This part carries a small hand press for cutting discs and weighs it down; it should bring 3.5 kg or more within 130 x 180 mm, its top at most 40 mm above the bench. Measured from the punch's axis, a die of 49 mm diameter sits on top with two M5 screws at 18 mm left and right, and discs up to 24 mm fall through into a loose tray, 40 wide, 60 long and 19 high, that stands on the bench and comes out to the front. A 50 x 35 mm column stands with its front 59 mm behind the axis, held from below by four M8 screws at 15 mm left and right, 67.5 and 85.5 mm behind, with two 6 mm dowels on the centre line at the same distances; an M6 stop bolt stands 36.5 mm behind. The die presses down with 2,600 N while the column pulls up, four rubber feet 16 x 5 go underneath, and thick work needs bolting to the bench; 1,000 a year, wiped with alcohol.

The part is ballast as well as frame, so it is a solid C45 block, 110 x 160 x 33 mm, about 3.8 kg. It is milled from plate, ground on top for the die and column, and chromed against alcohol and damp hands.

The tunnel is 41 wide and 20 high, 0.5 mm a side more than the tray. It is open below, so the tray slides on the bench. It stops 30 mm behind the axis, which leaves solid steel under the stop bolt and column. Its 9 mm end corners suit a milling cutter.

A 26 mm hole passes the largest disc. The 13 mm roof, taken as a beam beside that hole, bears 2,600 × 41 / 4 / 648 = 41 MPa. The M5 threads stay blind in it, so no chips or screws reach the tray.

The feet sit in 3 mm recesses and stand 2 mm proud. Two M8 threads from below bolt the press down.

The part in CadQuery (millimetres):

```python
"""Base."""

import cadquery as cq

EDGE = 1.5  # chamfer of the upright and top edges and of the tunnel's mouth
PITCH = {4: 0.7, 5: 0.8, 6: 1, 8: 1.25, 10: 1.5, 16: 1.5}  # M16 is a fine thread
CLEAR = {4: (4.5, 8.5), 5: (5.5, 10), 6: (6.6, 11), 8: (9, 15)}  # clearance hole, counterbore
BASE_W, BASE_L, BASE_H, BASE_FRONT = 110, 160, 33, -62
TUNNEL_W, TUNNEL_H, TUNNEL_R = 41, 20, 2
TUNNEL_END, TUNNEL_END_R = 30, 9
FEET_OUT = 2  # the base stands clear of the bench
FEET_H = 5
FEET_INSET = 10
RECESS_D = 16.5
BASE_Y = BASE_FRONT + BASE_L / 2
ANCHOR_X, ANCHOR_TAP = 38, 16  # two M8 from below: for thick sheet the press is bolted to the bench
DROP_D = 26  # passes the largest disc
STOP_Y, STOP_TAP = 36.5, 18  # the depth stop
DIE_SCREWS = 36
DIE_TAP = 8.5
COLUMN_T = 35
COLUMN_Y = 59
FOOT_ACROSS = 30
FOOT_ALONG = 18
FOOT_SINK = 10
DOWEL_D = 6
DOWEL_IN = 14
DOWEL_TIGHT = DOWEL_D - 0.02
FEET = [(x * (BASE_W / 2 - FEET_INSET), BASE_Y + y * (BASE_L / 2 - FEET_INSET)) for x in (-1, 1) for y in (-1, 1)]
ANCHORS = [(-ANCHOR_X, BASE_Y), (ANCHOR_X, BASE_Y)]
FOOT_SCREWS = [(x * FOOT_ACROSS / 2, (COLUMN_T + y * FOOT_ALONG) / 2) for x in (-1, 1) for y in (-1, 1)]
FOOT_DOWELS = [(0, (COLUMN_T + y * FOOT_ALONG) / 2) for y in (-1, 1)]

TOP = cq.Workplane("XY", origin=(0, 0, BASE_H))
BOTTOM = cq.Workplane(cq.Plane(origin=(0, 0, 0), xDir=(1, 0, 0), normal=(0, 0, -1)))


def under(points):
    """Points of the plan as seen from below."""
    return [(x, -y) for x, y in points]


def tapped(body, side, points, d, depth):
    """A blind thread, drilled three pitches deeper."""
    body = body.copyWorkplane(side).pushPoints(points).hole(d, depth)
    return body.copyWorkplane(side).pushPoints(points).hole(round(d - PITCH[d], 1), depth + 3 * PITCH[d])


def counterbored(body, side, points, d, depth):
    return body.copyWorkplane(side).pushPoints(points).cboreHole(CLEAR[d][0], CLEAR[d][1], depth)


base = (
    cq.Workplane("XY", origin=(0, BASE_Y, 0))
    .box(BASE_W, BASE_L, BASE_H, centered=(True, True, False))
    .edges("|Z")
    .chamfer(EDGE)
    .faces(">Z")
    .edges()
    .chamfer(EDGE)
)
tunnel = (
    cq.Workplane("XY", origin=(0, TUNNEL_END - BASE_L / 2, 0))
    .box(TUNNEL_W, BASE_L, TUNNEL_H, centered=(True, True, False))
    .edges("|Z")
    .fillet(TUNNEL_END_R)
    .faces(">Z")
    .edges()
    .fillet(TUNNEL_R)
)
base = base.cut(tunnel)
mouth = cq.selectors.BoxSelector(
    (-TUNNEL_W / 2 - 1, BASE_FRONT - 0.1, -1),
    (TUNNEL_W / 2 + 1, BASE_FRONT + 0.1, TUNNEL_H + 1),
)
base = base.edges(mouth).chamfer(EDGE)

base = base.copyWorkplane(BOTTOM).pushPoints(under(FEET)).hole(RECESS_D, FEET_H - FEET_OUT)
base = tapped(base, BOTTOM, under(ANCHORS), 8, ANCHOR_TAP)
base = base.copyWorkplane(TOP).pushPoints([(0, 0)]).hole(DROP_D)
base = tapped(base, TOP, [(-DIE_SCREWS / 2, 0), (DIE_SCREWS / 2, 0)], 5, DIE_TAP)
base = tapped(base, TOP, [(0, STOP_Y)], 6, STOP_TAP)
base = (
    base.copyWorkplane(TOP)
    .pushPoints([(x, COLUMN_Y + y) for x, y in FOOT_DOWELS])
    .hole(DOWEL_TIGHT, DOWEL_IN + 2)
)
base = counterbored(base, BOTTOM, under([(x, COLUMN_Y + y) for x, y in FOOT_SCREWS]), 8, FOOT_SINK)

result = base
```
